- Keeps rain and dust out of a control box on a mower, between its lid and its rim.
- Rim: the bare edges of 1.5 mm sheet, 331.6 × 161 mm outside, all in one plane.
- Lid: flat underside, with flanges that stand 333 mm apart inside in one direction and about 162 mm in the other.
- With its screws in, the lid's underside is 3.4 mm above the rim.
- Switches and their wiring hang from the lid's middle.
- The lid comes off for service, and the seal must stay on it.
- Engine vibration, sun and wet. 600 a year.

A sheet edge is a narrow thing to seal on, and welded edges are never quite level. Soft closed-cell foam follows them. At 5 mm thick it is squeezed by 1.6 mm, about a third, which leaves something in hand where the rim dips.

The seal is one ring, 332 × 161.4 mm outside, cut with a steel-rule die. Strip laid round the lid would use less foam, but it would leave joints at the corners.

The rim stands almost at the lid's flanges, so the ring reaches to within 0.5 mm of them at the sides. The band is 10 mm wide. Only its outer part meets the rim, and the rest is gluing surface that holds it on the lid. At the rear the rim bears right at the foam's edge, so that side should be hosed first in the rain test.

The part in CadQuery (millimetres):

```python
"""Lid seal."""

import cadquery as cq

LID_HALF = (165, 80)
SEAL_T = 5
SEAL_W = 10


def slab(half_x, half_y, height, corner):
    """A block centred on the origin and standing on z = 0, with rounded upright corners."""
    return (
        cq.Workplane("XY")
        .box(2 * half_x, 2 * half_y, height, centered=(True, True, False))
        .edges("|Z")
        .fillet(corner)
    )


x, y = LID_HALF[0] + 1, LID_HALF[1] + 0.7
seal = slab(x, y, SEAL_T, corner=2).cut(slab(x - SEAL_W, y - SEAL_W, SEAL_T, corner=3))

result = seal
```
